- Housing that holds up a lamp robot's turning bearing and hides the servo below it.
- Datum: the turning axis at bench level, x forward.
- Base plate: top at z = 7, M3 screws from below at (±31.8, ±31.8), entering 4 mm.
- Bearing housing: 91 mm flange, 2.85 mm thick, underside at z = 61; 72 mm spigot 7 mm long below it; six M3 screws on an 82 mm circle from 30°. It must shift 0.5 mm sideways for centring. A 2 mm ring lies just above the flange. Both have a 4 mm hole at (41, 0) to keep them from turning.
- A rotating plate, 101 mm across, begins at z = 72.4.
- Inside, a moving cable reaches radius 46.5 between the foot screws. Leads enter at the rear, 40 mm wide, z = 16 to 34.
- Electronics box behind: front at x = -52, 92 mm wide, z = 7 to 40.
- Load: 6.6 N m tipping, 20 N weight. Yearly need: 20.

A deck, a shell and screw bosses in one piece suit nylon powder printing, and 20 a year don't repay a mould.

The shell is 3 mm thick at the top with a 47.5 mm inner radius, which clears the cable. It ends at z = 71.4, 1 mm under the rotating plate. The deck's 73 mm opening gives the spigot its 0.5 mm of play. Below, a 45° cone carries the deck into the wall and leaves 12.5 mm of depth at the screw circle.

Tipping pulls there with about 6.6 / 0.082 = 80 N. Recesses take headed inserts, so the flange clamps on metal and a screw can't jack its insert out. A 3 mm peg, 6 mm high, passes through flange and ring. Four 9 mm bosses take the foot's inserts. Eight flats cut the flared foot into arches; the rear one, 50.8 mm from the axis, clears the electronics box by 1.2 mm.

CAD program (CadQuery, mm):

```python
"""Drum."""

import math
import cadquery as cq

INSERT_L = {2: 3, 2.5: 4, 3: 5}  # heat-set inserts; their holes are d + 1 wide and 1 to 2 deeper
HEADED_INSERT_L, INSERT_HEAD_D, INSERT_HEAD_T = 5.7, 6.4, 0.7  # M3; the flange's screw holes are 4 wide, so it bears on the head, and the screw can't jack the insert out
SLIP = 0.2  # play of an insert's head in its recess
LEAD_IN = 0.5
PAD_T = 1
PLATE_T = 6
PLATE_TOP = PAD_T + PLATE_T
DRUM_R, DRUM_WALL, DRUM_TOP = 50.5, 3, 71.4
DRUM_AF, DRUM_FOOT_R, DRUM_FLARE_Z = 101.6, 54.9, 57
DRUM_BOSS_R, BOSS_D, DRUM_BOSS_H = 45, 9, 9
CABLE_WINDOW_W, CABLE_WINDOW_Z = 40, (16, 34)
SLEW_B = 8
SLEW_Z = 56
SLEW_TOP = SLEW_Z + SLEW_B
HOUSING_D = 72
HOUSING_FLANGE_T = 3
HOUSING_PCD, HOUSING_SCREWS = 82, 6
DECK_Z, DECK_T, DECK_PLAY = SLEW_TOP - HOUSING_FLANGE_T, 8, 0.5
DECK_PEG, DECK_PEG_D, DECK_PEG_H = (HOUSING_PCD / 2, 0), 3, 6  # keeps the bearing housing and the ring above its flange from turning


def ring(radius, angles):
    return [(radius * math.cos(math.radians(a)), radius * math.sin(math.radians(a))) for a in angles]


DRUM_BOSSES = ring(DRUM_BOSS_R, range(45, 360, 90))
HOUSING_HOLES = ring(HOUSING_PCD / 2, range(30, 360, 360 // HOUSING_SCREWS))

inside, seat = DRUM_R - DRUM_WALL, HOUSING_D / 2 + DECK_PLAY
drum = (
    cq.Workplane("XZ")
    .polyline([
        (DRUM_FOOT_R, PLATE_TOP), (inside, PLATE_TOP), (inside, DECK_Z - DECK_T - (inside - seat)), (seat, DECK_Z - DECK_T), (seat, DECK_Z - LEAD_IN),
        (seat + LEAD_IN, DECK_Z), (inside, DECK_Z), (inside, DRUM_TOP), (DRUM_R, DRUM_TOP),
    ])
    .lineTo(DRUM_R, DRUM_FLARE_Z)
    .tangentArcPoint((DRUM_FOOT_R, PLATE_TOP), relative=False)
    .close()
    .revolve(360, (0, 0, 0), (0, 1, 0))
)

# eight flats cut the flare into pointed arches
corners = ring(DRUM_AF / 2 / math.cos(math.radians(22.5)), [22.5 + 45 * i for i in range(8)])
flats = cq.Workplane("XY").polyline(corners).close().extrude(DRUM_TOP)
drum = drum.intersect(flats)

bosses = cq.Workplane("XY", origin=(0, 0, PLATE_TOP)).pushPoints(DRUM_BOSSES)
drum = drum.union(bosses.circle(BOSS_D / 2).extrude(DRUM_BOSS_H))
drum = drum.cut(bosses.circle(2).extrude(INSERT_L[3] + 1.5, combine=False))

drum = (
    drum.copyWorkplane(cq.Workplane("XY", origin=(0, 0, DECK_Z)))
    .pushPoints(HOUSING_HOLES)
    .cboreHole(4, INSERT_HEAD_D + SLIP, INSERT_HEAD_T, HEADED_INSERT_L + 1.5)
)

peg = (
    cq.Workplane("XY", origin=(*DECK_PEG, DECK_Z))
    .circle(DECK_PEG_D / 2)
    .extrude(DECK_PEG_H)
    .faces(">Z")
    .edges()
    .chamfer(LEAD_IN)
)
drum = drum.union(peg)

cable_window = (
    cq.Workplane("YZ", origin=(-inside + 2 * DRUM_WALL, 0, sum(CABLE_WINDOW_Z) / 2))
    .rect(CABLE_WINDOW_W, CABLE_WINDOW_Z[1] - CABLE_WINDOW_Z[0])
    .extrude(-DRUM_R)
    .edges("|X")
    .fillet(5)
)
result = drum.cut(cable_window)
```
